Background: the lifting column of a sheet loader is a welded square tube, neither flat nor straight enough for a profile rail. Each of its two rails needs a true seat.

- Column face: 250 mm wide, flat to 113 mm from its centre line (datum)
- Rail: size 35, foot 34 mm wide, 1920 mm long, centred 90 mm from the datum
- Rail screws: M8 at 80 mm pitch, the first 40 mm from the end; each stands 8 mm out of the rail's foot
- A rack seat takes up the face to 40.5 mm from the datum on one side, and less on the other.
- Each of the rail's two blocks loads it with up to 6 kN sideways and 6 kN outward.
- Both seats must end in one plane.
- 120 a year

Flat bar welded to the column gives metal that can be machined without thinning the tube's wall. S235 welds easily, and the bar needs only sawing to 1920 mm.

It is 45 mm wide: 3 mm more than the rail's foot on the outer side, and a shoulder of 8 mm on the inner side. It spans 65 to 110 mm, so it stays on the column's flat and leaves at least 24.5 mm beside the rack seat for welding.

Finished thickness is 10 mm under the rail and 15 mm at the shoulder. The screws reach 8 mm into the seat, one full diameter of M8 thread, and stop short of the tube.

Facing and tapping wait until the strip is welded on, as welding would bend a finished seat. Both seats and their shoulders are then cut in one setting, which puts the seats in one plane and makes the shoulders parallel. There are 24 holes at 80 mm. Friction under the screwed-down rail can't hold the sideways load alone: the two screws nearest a block, M8 of class 8.8, clamp with about 17 kN each, and at a friction of 0.15 they hold (2 x 17 - 6) x 0.15 = 4.2 kN of the 6 kN.

So a shoulder runs along the rail's inner side, 8 mm wide and 5 mm above the seat; the blocks run 7.5 mm above the seat and clear it. The rail is pushed against it before the screws are tightened. The two strips are alike, one turned end for end, so their shoulders face opposite ways and each direction of the load meets one. At worst that one takes the load of a block on each rail, 2 x 6 = 12 kN. Over 80 mm of rail this presses on it with 12,000 / (80 x 5) = 30 N/mm2, far below the 235 N/mm2 at which S235 yields.

The part in OpenSCAD (millimetres):

```openscad
// Column strip: x along the column, y from the rail's centre line toward the datum, which lies 90 mm away; z = 0 is the column's face.

$fn = 96;

STRIP_W = 40;  // without the shoulder, which makes the strip 45 wide
STRIP_T = 10;
SHOULDER_W = 8;
SHOULDER_H = 5;  // height over the seat; it takes the side load off the rail's screws
RAIL_35 = [34, 29, 25, 80, 8, 14, 12];
Z_RAIL_L = 1920;
eps = 0.01;

function row(count, pitch, middle = 0) =
    [for (k = [0 : count - 1]) middle + (k - (count - 1) / 2) * pitch];

// Hole places along a rail, a rack or their seats.
function pitched(length, pitch, end = 10) =
    row(floor((length - 2 * end) / pitch) + 1, pitch);

// A block that stands on z = 0, centred in x and y.
module block(x, y, z) {
    translate([-x / 2, -y / 2, 0])
        cube([x, y, z]);
}

length = Z_RAIL_L;
spots = pitched(Z_RAIL_L, RAIL_35[3]);

difference() {
    union() {
        block(length, STRIP_W, STRIP_T);
        translate([0, (RAIL_35[0] + SHOULDER_W) / 2, 0])  // against the rail's inner side
            block(length, SHOULDER_W, STRIP_T + SHOULDER_H);
    }
    for (x = spots)
        translate([x, 0, -eps])
            cylinder(d = 8, h = STRIP_T + 2 * eps);
}
```
